- Half of a split rim; two grip a solid foam tyre on a field robot's wheel.
- Datum: the tyre's middle plane, on the axle.
- Tyre 4.10/3.50-4: seat 102 mm, free bore 98.5 mm, free width over the beads 55 mm. It can't be levered over a one-piece rim.
- Hub: 72 mm body with a flange of 95.6 mm, 8 mm thick and centred on the datum. It has six M4 threads on a 42 mm radius, three for each side.
- A round cover with a 95.2 mm spigot, 2.5 mm deep, closes the outer end.
- The wheel carries 216 N in a shock and 8 N m of torque.
- Wet soil and stones, no paint to keep up.
- 400 a year.

If both halves are alike, one mould makes all 400 a year, and that is enough to carry a simple tool. Glass-filled PA6 is stiff and doesn't rust. The half draws straight off its core with 1° of draft, so the tool needs no slides.

The barrel is 3 mm thick, 102 mm outside at the bead and 96 mm inside at the mouth, where the cover's spigot enters. A 130 mm flange begins 27 mm from the middle. Two halves therefore leave 54 mm for beads 55 mm wide, and the squeeze with the stretched bore keeps the tyre from slipping.

A 4 mm web with three screw holes lies against the hub's flange, and the barrel reaches over that flange to centre the half. It stops 0.2 mm short of the middle, so the webs seat before the barrels touch. Six thin gussets brace the barrel against the web.

The part in build123d (millimetres):

```python
"""Rim half. Its origin is the middle of the tyre. Two are screwed to the hub's flange, and grip the tyre's beads."""

import math
from build123d import *

CLEAR = {3: 3.4, 4: 4.5, 5: 5.5, 6: 6.6, 8: 9}  # clearance holes
DRAFT = 1  # of moulded walls
RIM_D, RIM_FLANGE_D, RIM_WALL, RIM_WEB, BEAD_HALF = 102, 130, 3, 4, 27  # 4 inch rim
HUB_D = 72
HUB_FLANGE_T = 8
RIM_BOLT_R = 42
UP = (Align.CENTER, Align.CENTER, Align.MIN)
CUT = Mode.SUBTRACT


def polar(radius, angles):
    return [(radius * math.cos(math.radians(a)), radius * math.sin(math.radians(a))) for a in angles]


def rounded(points, plane=Plane.XY):
    """An outline through (x, y) or (x, y, corner radius)."""
    with BuildSketch(plane) as outline:
        Polygon(*[p[:2] for p in points], align=None)
        for x, y, radius in (p for p in points if len(p) > 2):
            fillet(outline.vertices().sort_by_distance((x, y, 0))[0], radius)
    return outline.sketch


RIM_SCREWS = polar(RIM_BOLT_R, range(30, 360, 120))

bore, web, top = RIM_D - 2 * RIM_WALL, HUB_FLANGE_T / 2, BEAD_HALF + RIM_WALL
taper = lambda height: 2 * height * math.tan(math.radians(DRAFT))
with BuildPart() as gusset:
    extrude(rounded([(HUB_D / 2 + 1, web + 1), (bore / 2 + 1, web + 1), (bore / 2 + 1, BEAD_HALF - 4), (HUB_D / 2 + 1, web + RIM_WEB + 1)], Plane.XZ), RIM_WALL, both=True)
    extrude(rounded([(-1.1, web), (1.1, web), (0.7, BEAD_HALF), (-0.7, BEAD_HALF)], Plane.YZ), RIM_D, both=True, mode=Mode.INTERSECT)
wall = [(bore + taper(web), 0.2), (RIM_D - 2.4, 0.2), (RIM_D - taper(BEAD_HALF - 2), 2), (RIM_D, BEAD_HALF, 1), (RIM_FLANGE_D, BEAD_HALF), (RIM_FLANGE_D - taper(RIM_WALL), top), (bore, top),
        (bore - taper(top - web - RIM_WEB), web + RIM_WEB, 1), (HUB_D + 0.4 + taper(RIM_WEB), web + RIM_WEB), (HUB_D + 0.4, web), (bore, web, 0.5)]
with BuildPart() as rim:
    revolve(rounded([(d / 2, *rest) for d, *rest in wall], Plane.XZ), Axis.Z)
    with PolarLocations(0, 6):
        add(gusset.part)
    with Locations(*[(*p, web) for p in RIM_SCREWS]):
        Cylinder(CLEAR[4] / 2, RIM_WEB, align=UP, mode=CUT)

result = rim.part
```
